- Slides toward a table's hub to pull open the two halves of a glass mould. Origin: midway between the link eyes, x outward.
- Guide: a fixed 19.9 mm round spoke along x, 22 mm below the origin. It ends at x = −17 mm with the mould shut.
- Spring: 30 mm outside, round the spoke, presses outward on this part at x = −120 mm with 0.2 to 0.35 kN.
- Links: 26 mm wide, up to 16.2 mm thick as rolled, on 12 mm pins at y = ±42 mm. They lead outward at 20.6° and swing 2.9°.
- Roller: 26 mm, on an M10 stud, seated at z = 42 mm. A hook pulls it inward with up to 1.87 kN.
- Travel: 30 mm inward.
- Hot and dry beside the moulds.
- 120 a year.

At 120 a year a pattern pays, and this T shape with a boss would waste much metal if milled from solid. It is sand cast in iron, parted at its flat underside, with 1.5° of draft on the sides.

The pull acts about 71 mm above the spoke and tries to cock the yoke, so the stem is long: it reaches to x = −120 mm. With the mould shut, 103 mm of it is on the spoke. The end reactions are then about 0.7 of the pull, and at a friction of 0.2 they cost some 28% of it. It drags but doesn't jam.

The crossbar has a milled clevis at each end, 16.5 mm high, which accepts the thickest rolled link. The 12 mm pin holes go right through, so pins can drop in from above. The guide bore is honed, the inner end is milled as the spring's seat, and the boss is tapped M10 for the roller.

The part in CadQuery (millimetres):

```python
"""Mould yoke. Slides on its spoke, with a clevis for each link and a roller for the opener; the origin lies between the links' eyes."""

import math
import cadquery as cq

THREADS = {10: (1.5, 8.5)}
DRAFT = 1.5  # degrees, on faces that stay as cast
LINK_W = 26
LINK_PIN_D = 12
CLEVIS_GAP = 16.5
YOKE_Y = 42
YOKE_STEM = 120
YOKE_STEM_W = 40
YOKE_UNDER = 40
YOKE_OVER = 22
ROLLER_Z = 42
SPOKE_D = 20
SPOKE_DROP = 22
LEAD = 0.5


def lean(height):
    return height * math.tan(math.radians(DRAFT))


def yoke_casting():
    """Parted at its underside."""
    arm, stem, end = YOKE_Y + 17, YOKE_STEM_W / 2, -YOKE_STEM - 4
    height = ROLLER_Z - YOKE_OVER
    body = (
        cq.Workplane("XY", origin=(0, 0, -YOKE_UNDER))
        .moveTo(end, -stem)
        .lineTo(-19 - 4, -stem)
        .tangentArcPoint((4, -4))
        .lineTo(-19, -arm + 16)
        .tangentArcPoint((16, -16))
        .lineTo(19 - 16, -arm)
        .tangentArcPoint((16, 16))
        .lineTo(19, arm - 16)
        .tangentArcPoint((-16, 16))
        .lineTo(-19 + 16, arm)
        .tangentArcPoint((-16, -16))
        .lineTo(-19, stem + 4)
        .tangentArcPoint((-4, -4))
        .lineTo(end, stem)
        .close()
        .extrude(YOKE_UNDER + YOKE_OVER, taper=DRAFT)
    )
    boss = cq.Solid.makeCone(16, 16 - 2 * lean(height), height, pnt=cq.Vector(0, 0, YOKE_OVER))
    return body.union(cq.Workplane(obj=boss))


YOKE_FLOOR = YOKE_Y - LINK_W / 2 - 3

stem_end = cq.Workplane("XY").box(YOKE_STEM, 2 * YOKE_Y, 200).translate((-1.5 * YOKE_STEM, 0, 0))
clevises = (
    cq.Workplane("XY")
    .pushPoints([(0, side * (YOKE_FLOOR + 30)) for side in (-1, 1)])
    .box(60, 60, CLEVIS_GAP)
)
yoke = yoke_casting().cut(stem_end).cut(clevises)

# Holes of H7: reamed, bored or honed
spoke_end = cq.Workplane(cq.Plane((-YOKE_STEM, 0, -SPOKE_DROP), (0, 1, 0), (-1, 0, 0)))
yoke = yoke.copyWorkplane(spoke_end).cskHole(SPOKE_D, SPOKE_D + 2 * LEAD, 90)
yoke = (
    yoke.copyWorkplane(cq.Workplane("XY", origin=(0, 0, YOKE_OVER)))
    .pushPoints([(0, side * YOKE_Y) for side in (-1, 1)])
    .cskHole(LINK_PIN_D, LINK_PIN_D + 2 * LEAD, 90)
)

# Tapped hole for the roller
pitch, core = THREADS[10]
yoke = (
    yoke.copyWorkplane(cq.Workplane("XY", origin=(0, 0, ROLLER_Z)))
    .pushPoints([(0, 0)])
    .cboreHole(core, 10, 24, depth=24 + 2 * pitch)
)

result = yoke
```
